The bottom of a planing rescue boat is a 3 mm ASA shell that yields near 40 MPa. Between an inner girder, 49 mm off the keel, and the chine at 162 mm it is unsupported. A flat fall from 8 m loads it with a mean of 55 kPa. Design the stiffener for this strip.

- Its outer face stands 93 mm off the keel.
- Height of the bottom there, above the keel: 54 at station 310, 41 at 390, 27 at 470, 20 at 560, 16 at 700, 15.6 from 850 aft.
- The transom's inner face is at station 1274.
- Bulkheads 4 mm thick start at stations 475 and 760. They can be slotted from below up to height 48. The one at 475 shuts off the bow as a buoyancy room, which has no drain.
- From 764 to 1175 at least, equipment shelves rest on it at height 60. Ahead of that nothing braces its top.
- Water must drain past it. The hull is closed and salty.
- Two per boat, 400 a year.

Without this piece the strip is 113 mm wide, or 121 mm along the bottom's 21° slope, and 0.055 x 121² / (2 x 3²) = 45 MPa: past yield before any local peak. A line at 93 mm leaves 69 mm to the chine, or 74 mm along the slope, and about 17 MPa.

It is a plate of 3 mm ASA, laser-cut, so its lower edge can follow the bottom's curve at no extra cost. ASA also glues well to a shell of the same plastic. From station 850 aft the edge is straight, as the bottom is.

The top lies at 60 mm under the shelves, which hold it upright. Ahead of station 760 it rises to 74 mm, since depth must do there what the shelf does aft. It then tapers out at station 300.

Slots 4.4 mm wide, open at the top and down to height 48, halve it with the bulkheads. Fifteen 22 mm holes lighten the web, and three notches in the lower edge drain it.

CAD program (CadQuery, mm):

```python
"""Bilge stringer, laid flat: x is the station and y the height above the keel; on the port one, z = 3 is the outer face."""

import math
import cadquery as cq

SKIN = 3  # wall of hull and deck


def row_at(rows, share):
    """The row at a share of the way through a table, on curves that pass through its rows and never overshoot them."""
    steps = [math.hypot(b[0] - a[0], max(abs(v - u) for u, v in zip(a[1:], b[1:]))) for a, b in zip(rows, rows[1:])]
    rates = [[(v - u) / h for u, v in zip(a, b)] for a, b, h in zip(rows, rows[1:], steps)]
    slopes = [rates[0], *([2 * p * q / (p + q) if p * q > 0 else 0 for p, q in zip(a, b)] for a, b in zip(rates, rates[1:])), rates[-1]]
    s, k = share * sum(steps), 0
    while k < len(steps) - 1 and s > steps[k]:
        s, k = s - steps[k], k + 1
    t, h = s / steps[k], steps[k]
    return [(1 + 2 * t) * (1 - t) ** 2 * a + t * (1 - t) ** 2 * h * p + t * t * (3 - 2 * t) * b + t * t * (t - 1) * h * q for a, b, p, q in zip(rows[k], rows[k + 1], slopes[k], slopes[k + 1])]


HULL_ROWS = ((22, 5, 3, 135, 132), (32, 16, 9, 126, 116), (50, 33, 19, 114, 98), (82, 56, 34, 101, 75), (140, 84, 56, 85, 46), (220, 109, 81, 72, 24), (310, 130, 105, 60, 11), (390, 145, 123, 53, 5),
             (470, 158, 137, 47, -15), (560, 168, 149, 44, -19), (700, 176, 159, 42, -20), (850, 178, 162, 42, -20), (1050, 178, 162, 42, -20), (1290, 178, 162, 42, -20))
TRANSOM_Y = 1280


def station(rows, y):
    """The share of the way through a table at which it reaches the station y."""
    low, high = 0, 1
    for _ in range(24):
        middle = (low + high) / 2
        low, high = (middle, high) if row_at(rows, middle)[0] < y else (low, middle)
    return low


FRAME = 4
GLUE = 0.1
TRANSOM = 2 * SKIN  # with its doubler
SHELF_Z = 60
FORE_BULKHEAD_Y, AFT_BULKHEAD_Y = 475, 760
LIMBER_YS = (695, 1030, 1244)
BILGE_X = 90
BILGE_FROM = 300
BILGE_TOP = 74
BILGE_LAP_Z = 48


def hull_floor(x, y):
    """The height of the hull's bottom inside, x from the keel and beside its flat pad, with room for glue."""
    _, _, chine, chine_z, keel_z = row_at(HULL_ROWS, station(HULL_ROWS, y))
    return keel_z + (chine_z - keel_z) * x / chine + GLUE


def on_floor(x, start, end, *corners):
    """The side of a plate whose lower edge follows the bottom from start to end, and goes on round the corners; its x is the station."""
    spans = math.ceil((end - start) / 20)
    foot = [(y, hull_floor(x, y)) for y in (start + (end - start) * k / spans for k in range(spans + 1))]
    side = cq.Workplane("XY").spline(foot)
    for corner in corners:
        side = side.lineTo(*corner)
    return side.close()


x, end, level = BILGE_X + SKIN, TRANSOM_Y - TRANSOM, HULL_ROWS[-3][0]
result = (
    on_floor(x, BILGE_FROM, level, (end, hull_floor(x, level)), (end, SHELF_Z), (AFT_BULKHEAD_Y, SHELF_Z), (AFT_BULKHEAD_Y, BILGE_TOP), (FORE_BULKHEAD_Y, BILGE_TOP), (BILGE_FROM, SHELF_Z + 2))
    .extrude(SKIN)
    .pushPoints([(y + FRAME / 2, BILGE_LAP_Z + BILGE_TOP / 2) for y in (FORE_BULKHEAD_Y, AFT_BULKHEAD_Y)])
    .rect(FRAME + 4 * GLUE, BILGE_TOP)
    .cutBlind(SKIN)
    .pushPoints([(y, hull_floor(x, y)) for y in LIMBER_YS])
    .circle(5)  # limber holes
    .cutBlind(SKIN)
    .pushPoints([(y + 45 * (k - (count - 1) / 2), z) for y, z, count in ((620, 48, 5), (1010, 40, 10)) for k in range(count)])
    .circle(11)
    .cutBlind(SKIN)
)
```
